One rivet should fasten the contacts at both ends of a polypropylene battery holder, and at the positive end its head also touches the AA cell's terminal. We use 80,000 a year.

Measured from under the head, the stack is 2.1 mm thick at either end, with a hole 2.55 mm across. It finishes in a recess on the wall's outside, 7.8 mm across and 0.8 mm deep, and nothing may stand out of that.

At the negative end the head clamps a spring's eye, 3.8 mm outside and 2.6 mm inside. The spring's free coil, 4.5 mm inside, has to pass over the head during fitting. The spring presses with up to 9 N, and the joint carries 2.6 A. Cells get changed often, so the contact face must stay clean. The plastic wall mustn't crack.

The head's size follows from the spring: 4.1 mm covers the 3.8 mm eye and still passes through the 4.5 mm coil. At 0.7 mm thick, with a rounded edge, it also makes the contact face for the cell.

The eyelet is headed and pierced from brass wire, which conducts well and is soft enough to set. Nickel plating keeps the contact face clean.

The shank is 2.4 mm across with a 1.7 mm bore, so its wall is 0.35 mm and opens under light force. A star punch splits the end into five petals, 5 mm across, which lie flat on the wall. They spread the clamping over the polypropylene instead of wedging its hole open. At 0.35 mm thick they stay well inside the 0.8 mm recess.

The model, in build123d:

```python
"""Eyelet. As set: its end is split into a star."""

import math
from build123d import *

end_wall = 1.9
recess_depth = 0.8
contact_t = 0.4
eyelet_d, eyelet_bore, eyelet_head_d, eyelet_head_t = 2.4, 1.7, 4.1, 0.7
petals, petal_d, petal_t, petal_gap = 5, 5, 0.35, 24
spring_wire = 0.6


def polar(r, angle):
    return r * math.cos(math.radians(angle)), r * math.sin(math.radians(angle))


ON_FACE = (Align.CENTER, Align.CENTER, Align.MIN)
eyelet_grip = spring_wire + contact_t + end_wall - recess_depth


def eyelet_tube(shank_l):
    with BuildPart() as eyelet:
        Cylinder(eyelet_head_d / 2, eyelet_head_t, align=ON_FACE)
        fillet(eyelet.edges().group_by(Axis.Z)[-1], 0.2)
        with BuildSketch():
            Circle(eyelet_d / 2)
        extrude(amount=-shank_l)
        Hole(eyelet_bore / 2)
    return eyelet.part


with BuildPart() as eyelet:
    add(eyelet_tube(eyelet_grip))
    with BuildSketch(Plane.XY.offset(-eyelet_grip)):
        Circle(petal_d / 2)
        Circle(eyelet_bore / 2, mode=Mode.SUBTRACT)
        with PolarLocations(eyelet_d / 2 + 0.1, petals, start_angle=90):
            Polygon((0, 0), polar(petal_d / 2, -petal_gap), polar(petal_d / 2, petal_gap), align=None, mode=Mode.SUBTRACT)
    extrude(amount=-petal_t)

result = eyelet.part
```
